Background: a pump barrel with nine cylinders turns at 1,500 rpm against a fixed plate that switches each cylinder between suction and 350 bar. Design that plate.

- It fills the 8 mm between the barrel face and the cover.
- Barrel: kidneys 10 mm wide on radius 51, sealing lands from radius 43 to 59, support pads out to 70. Thrust up to 86 kN, mostly on an oil film.
- Cover: matching kidneys, centre-line arcs 132° for suction and 126° for pressure, centred 2° and 5° past the middle in the direction of rotation. Two bridges split the pressure kidney into three windows of 22°, with 30° of centre line between them. Dead centres are at top and bottom. Seen from the cover the barrel turns anticlockwise, and suction follows the top.
- A bearing ring of 62 mm stands 4 mm out of the cover; a 6 mm pin at radius 64, at the top, stands out 4.5 mm.
- Cylinder pressure must change gradually before each window opens.
- It must not go in back to front, nor be lifted by oil behind it.
- Yearly need: 2,000.

A barrel slides on this face for the life of the pump, so it is bearing steel hardened to 60 HRC, ground on both sides and lapped.

The pressure window is split in three by two bridges about 5 mm wide, which tie the rim to the centre. The suction window stays open over its full length. Ahead of each window lies a notch 2 mm wide that deepens from about 0.3 mm to 1.8 mm at the edge of the suction window and 2.0 mm at that of the pressure window, so oil bleeds in or out before the window itself opens.

On the cover side the plate is cut back 1 mm except for a land from radius 43 to 59 and six outer pads. Leakage behind it then drains away and cannot lift it. The bearing ring centres the plate with 0.1 mm of play all round. The pin hole is blind, 5.5 mm deep from the cover side, so a reversed plate will not seat.

CAD program (build123d, mm):

```python
"""Valve plate. It bears on the cover with a narrow land, so that oil behind it cannot lift it. The blind pin hole lets it in one way only.
z = 0 is the barrel's side and z = 8 the cover's. +X points to the pump's top, and the barrel turns from +X toward +Y."""

from collections import namedtuple
from math import cos, radians, sin, tan
from build123d import *

JOINT_X = 217
Bearing = namedtuple("Bearing", "bore outside width race rib lip x")
REAR_BEARING = Bearing(25, 62, 24, 34, 38.1, 50, 237)  # ISO 15, NJ 2305: its outer ring centres the plate
VALVE_X = 209
KIDNEY_R = 51
KIDNEY_W = 10
LAND_W = 3
LAND_H = 1
GUTTER_W, SUPPORT_PADS = 5, 6  # drained pads outside the lands keep the barrel from tipping
VALVE_D, VALVE_T, VALVE_PIN_R, VALVE_PIN_H = 140, JOINT_X - VALVE_X, 64, 4.5
PORT_ARC, BRIDGE_ARC, PRESSURE_DELAY, SUCTION_DELAY = 136, 17, 10, 4  # each window opens late, once its notch has evened the pressures
NOTCH_START, NOTCH_W, NOTCH_DEPTHS = 9, 2, (0.4, 2.5)
LEAD_L = 1  # 30 degree entry cone for holes that ask for one; none here does
LEAD = LEAD_L * tan(radians(30))
Drilling = namedtuple("Drilling", "name mouths way d depth tap sink ream lead", defaults=(None, None, False, False))
POINT = 0.18
REAM_STOCK = 0.2
REAM_ROOM = 0.5
WAYS = {"+X": (1, 0, 0), "-X": (-1, 0, 0), "+Y": (0, 1, 0), "-Y": (0, -1, 0), "+Z": (0, 0, 1), "-Z": (0, 0, -1)}


def polar(r, angle):
    return r * cos(radians(angle)), r * sin(radians(angle))


LAND_IN, LAND_OUT = KIDNEY_R - KIDNEY_W / 2 - LAND_W, KIDNEY_R + KIDNEY_W / 2 + LAND_W
CENTRING_R, VALVE_BACK = REAR_BEARING.outside / 2 + 0.1, VALVE_T - LAND_H
VALVE_PLATE = [(VALVE_D / 2, 0), (VALVE_D / 2, VALVE_T)]
VALVE_BORE = [(CENTRING_R + 1, 0), (CENTRING_R, 1), (CENTRING_R, VALVE_BACK), (LAND_IN, VALVE_BACK), (LAND_IN, VALVE_T)]


def turned(outline, *grooves):
    """Solid of revolution about z under an outline."""
    points = [(0, outline[0][1]), *outline, (0, outline[-1][1]), (0, outline[0][1])]
    with BuildPart() as part:
        with BuildSketch(Plane.XZ):
            with BuildLine():
                for a, b in zip(points, points[1:]):
                    if len(b) == 3:
                        RadiusArc(a[:2], b[:2], -b[2])
                    elif a[:2] != b:
                        Line(a[:2], b)
            make_face()
            for root, z, width in grooves:
                with Locations((root, z)):
                    Rectangle(root, width, align=Align.MIN, mode=Mode.SUBTRACT)
        revolve(axis=Axis.Z)
    return part.part


def drilled(holes, point=POINT):
    """What the drills, taps and counterbores of these holes take away."""
    cuts = []
    for hole in holes:
        steps = [(s[0], s[-1]) for s in (hole.sink, hole.tap) if s] + [(hole.d, hole.depth)]
        if hole.ream:
            steps.append((hole.d - REAM_STOCK, hole.depth + REAM_ROOM))
        tops = [0] + [depth for _, depth in steps]
        outline = [(d / 2, z) for (d, depth), top in zip(steps, tops) for z in (top, depth)]
        if hole.lead:
            outline[:1] = [(outline[0][0] + LEAD, 0), (outline[0][0], LEAD_L)]
        tool = turned(outline + [(0, tops[-1] + point * steps[-1][0])])
        cuts += [Plane(mouth, z_dir=WAYS[hole.way]) * tool for mouth in hole.mouths]
    return cuts


def kidney(middle, arc, width):
    """Curved slot on the port circle."""
    with BuildSketch() as sketch:
        with BuildLine(mode=Mode.PRIVATE):
            path = CenterArc((0, 0), KIDNEY_R, middle - arc / 2, arc)
        SlotArc(path, width)
    return sketch.sketch


def late(middle, arc, delay):
    """Middle and arc of a window whose leading end is set back."""
    return middle + delay / 2, arc - delay


def bridged(middle, arc, bridge):
    """The three windows that two bridges make of one."""
    window = (arc - 2 * bridge) / 3
    return [(middle + k * (window + bridge), window) for k in (-1, 0, 1)]


GUTTER_R = LAND_OUT + GUTTER_W / 2


def gutter(z):
    """Drained groove round the sealing land of a face, and the slots between its support pads."""
    with BuildPart() as part:
        with BuildSketch(Plane.XY.offset(z)):
            Circle(LAND_OUT + GUTTER_W)
            Circle(LAND_OUT, mode=Mode.SUBTRACT)
            with PolarLocations(GUTTER_R, SUPPORT_PADS, 180 / SUPPORT_PADS):
                Rectangle(GUTTER_R, GUTTER_W, align=(Align.MIN, Align.CENTER))
        extrude(amount=-LAND_H)
    return part.part


VALVE_WINDOWS = [late(90, PORT_ARC, SUCTION_DELAY), *bridged(*late(270, PORT_ARC, PRESSURE_DELAY), BRIDGE_ARC)]
VALVE_NOTCHES = [[Vector(*polar(KIDNEY_R, dead_centre + angle), depth) for angle, depth in zip((NOTCH_START, 90 - PORT_ARC / 2 + delay), NOTCH_DEPTHS)]
                 for dead_centre, delay in ((0, SUCTION_DELAY), (180, PRESSURE_DELAY))]
VALVE_HOLES = [Drilling("pin hole", [(VALVE_PIN_R, 0, VALVE_T)], "-Z", 6.2, VALVE_PIN_H + 1),
               Drilling("vent", [(-(CENTRING_R + LAND_IN) / 2, 0, VALVE_T)], "-Z", 6.2, VALVE_T + 0.5)]

with BuildPart() as part:
    add(turned(VALVE_PLATE))
    add([turned(VALVE_BORE), gutter(VALVE_T)], mode=Mode.SUBTRACT)
    with BuildSketch():
        add([kidney(middle, arc, KIDNEY_W) for middle, arc in VALVE_WINDOWS])
    extrude(amount=VALVE_T, mode=Mode.SUBTRACT)
    for tip, root in VALVE_NOTCHES:  # each deepens toward its window
        run = root - tip
        with BuildSketch(Plane((tip + root) / 2, x_dir=run, z_dir=run.cross(Vector(0, 0, 1)).cross(run))):
            SlotCenterToCenter(run.length, NOTCH_W)
        extrude(amount=VALVE_T, dir=(0, 0, -1), mode=Mode.SUBTRACT)
    add(drilled(VALVE_HOLES, point=0), mode=Mode.SUBTRACT)

result = part.part
```
